A tail boom hangs under each side of a glider's wing in a 23 mm sleeve, held between two ribs. This is the outboard rib; its inboard face is at x = 260.5. Quantity: two a year.

Datum: y aft from the nose, z up from the wing core's underside.

- Sleeve: axis at x = 249, z = -11.65, from y = 632 to 958.
- Two M3 cross bolts: y = 660 and 720, on that axis.
- Spar: web from y = 678.5 to 681.5; caps from 677.5 to 702.5, at z = 3 to 3.8 and 31.3 to 32.1. The rib goes on from the spar's end.
- Hollow in the foam: y = 620 to 853. Its roof is at z = 23.5 at the front, 32 at the spar, 24 at y = 778 and 8.6 at the rear. A rebate for the lower skin, 3 mm deep, makes its mouth 5 mm longer at each end.
- A lower skin, 3 mm thick, butts against the outboard face.
- A servo lead passes at y = 743, z = 11.5.

The tail puts 16 N m of bending into the sleeve, half of it into this rib.

The boom's moment twists the wing, so it has to pass from below into the foam and the glass laminate round it; the spar takes the boom's vertical load. One flat piece does both: a rib glued into the hollow, and a cheek that hangs 23 mm down beside the sleeve. I laser-cut it from 3 mm plywood.

A slot lets the rib thread over the spar, and a tongue reaches forward between the caps to the web for glue. At the slot only the cheek joins front and rear. Its section modulus is 3 x 23.15² / 6 = 268 mm³, so 8 N m would give 30 MPa if none had yet gone into the foam. Birch plywood stands about 40 MPa on edge along its face grain but hardly 30 across it, so the face grain must run along y.

The cheek runs from y = 634 to 890 at its top, with raked ends. Bolt holes are 3.4 mm. A 20 x 10 mm slot passes the lead. Two more slots save weight; the rear one is kept to 30 x 12 mm, because the roof falls there and only about 4.4 mm of wood is left above it.

CAD program (CadQuery, mm):

```python
"""Outer boom rib.

Drawn flat: x here is the brief's y, y here is its z, and z = 0 is the rib's mid-plane, at the brief's x = 262.
"""

import cadquery as cq

GLUE = 0.15  # bond line
PLY = 3
M3_CLEAR = 3.4
FOIL = [(0, 2.8), (1.25, 4.85), (2.5, 5.9), (5, 7.3), (10, 9), (20, 10.75), (30, 11.2), (40, 10.9), (50, 9.95), (60, 8.45), (68, 6.8), (100, 0)]
EDGE_T = 1.5  # trailing edges are blunt
JOINT_X, JOINT_LE, TE_Y = 520, 618, 858
ROOT = (55, 576, 941, 0.87)
CENTRE = [ROOT, (460, JOINT_LE, TE_Y, 0.82), (JOINT_X, JOINT_LE, TE_Y, 0.76)]
WALL, SKIN = 2.5, 3
BOTTOM_GLASS = 0.15
ROOM_FRONT, ROOM_R, LEDGE = 0.075, 5, 5
SPAR_Y, CAP_W, CAP_T, SEAT_W = 690, 25, 0.8, 28
BOX_W = 17  # with PLY, sets how far the web stands ahead of the caps' middle
WEB_Y = SPAR_Y - (BOX_W + PLY) / 2
RIB_HOLES = [(648, 14, 34, 14), (777, 12, 30, 12)]  # in the boom ribs: y, z, length, height
LEAD_Y, LEAD_Z, LEAD_HOLE = 740, 11.5, 10
BOOM_X = 249
SLEEVE_D = 23
BOOM_Z = -SLEEVE_D / 2
CHEEK_Y, CHEEK_RAKE = (634, 890), (14, 8)
MATE_Y = 690
PLUG_HEAD_L = 22
PLUG_BOLT = 8
STUB_END, BOOM_Y = MATE_Y - PLUG_HEAD_L, MATE_Y + PLUG_HEAD_L
BOOM_BOLT_Y = (STUB_END - PLUG_BOLT, BOOM_Y + PLUG_BOLT)


def between(rows, x):
    """The row at x, on the straight line between its neighbours."""
    a, b = next(pair for pair in zip(rows, rows[1:]) if pair[1][0] >= x)
    return [u + (v - u) * (x - a[0]) / (b[0] - a[0]) for u, v in zip(a, b)]


def patch(x0, x1, y0, y1):
    """A rectangle of ply by its edges."""
    return (
        cq.Workplane("XY")
        .moveTo((x0 + x1) / 2, (y0 + y1) / 2)
        .rect(x1 - x0, y1 - y0)
        .extrude(PLY / 2, both=True)
    )


def room_row(x, le, te, end, start=ROOM_FRONT, seat=(SPAR_Y - SEAT_W / 2, SPAR_Y + SEAT_W / 2)):
    """The hollow at a station: x, the height of the spar's seat, y and z of its front corner, knee, rear corner and brow, and the seat's edges."""
    def ceiling(y):
        return EDGE_T + between(FOIL, 100 * (y - le) / (te - le))[1] * (te - le) / 100 - WALL
    front, rear = (le + share * (te - le) for share in (start, end))
    brow, knee = (front + seat[0]) / 2, (seat[1] + rear) / 2
    return x, min(map(ceiling, seat)), front, ceiling(front), knee, ceiling(knee), rear, ceiling(rear), brow, ceiling(brow), *seat


CENTRE_ROOM = [room_row(*row) for row in CENTRE]


def room(row):
    _, seat, front, front_z, knee, knee_z, rear, rear_z, brow, brow_z, seat_front, seat_rear = row
    return (
        cq.Workplane("XY")
        .polyline([(rear, 0), (rear, rear_z), (knee, knee_z), (seat_rear, seat), (seat_front, seat), (brow, brow_z), (front, front_z), (front, 0)])
        .close()
        .extrude(PLY / 2, both=True)
        .edges("|Z")
        .filter(lambda e: e.Center().y > 1 and not front + 1 < e.Center().x < rear - 1)
        .fillet(ROOM_R)
    )


BAND_Y = (CHEEK_Y[0] + CHEEK_RAKE[0], CHEEK_Y[1] - CHEEK_RAKE[1])


def rib_tongue(row):
    """What reaches between the caps to the web."""
    return patch(WEB_Y + PLY / 2, SPAR_Y + CAP_W, SKIN + CAP_T + GLUE, row[1] - CAP_T - GLUE)


x = BOOM_X + (SLEEVE_D + PLY) / 2

# It is threaded onto the spar and glued to the web and both caps; its cheek hangs below the wing and flanks the sleeve
row = between(CENTRE_ROOM, x + PLY / 2)
boom_z, foot = BOOM_Z - BOTTOM_GLASS, -SLEEVE_D - BOTTOM_GLASS

cheek = (
    cq.Workplane("XY")
    .polyline([(CHEEK_Y[0], 0), (BAND_Y[0], foot), (BAND_Y[1], foot), (CHEEK_Y[1], 0)])
    .close()
    .extrude(PLY / 2, both=True)
)

holes = (
    cq.Workplane("XY")
    .pushPoints([(y, boom_z) for y in BOOM_BOLT_Y])
    .circle(M3_CLEAR / 2)
    .extrude(PLY, both=True)
)
for y, z, length, height in [(LEAD_Y, LEAD_Z, 2 * LEAD_HOLE, LEAD_HOLE), *RIB_HOLES]:
    holes = holes.union(cq.Workplane("XY").pushPoints([(y, z)]).slot2D(length, height).extrude(PLY, both=True))

result = (
    room(row)
    .union(patch(row[2] - LEDGE + GLUE, row[6] + LEDGE - GLUE, 0, SKIN))
    .cut(patch(SPAR_Y - CAP_W / 2 - GLUE, SPAR_Y + CAP_W / 2 + GLUE, 0, 60))
    .union(rib_tongue(row))
    .union(cheek)
    .cut(holes)
)
```
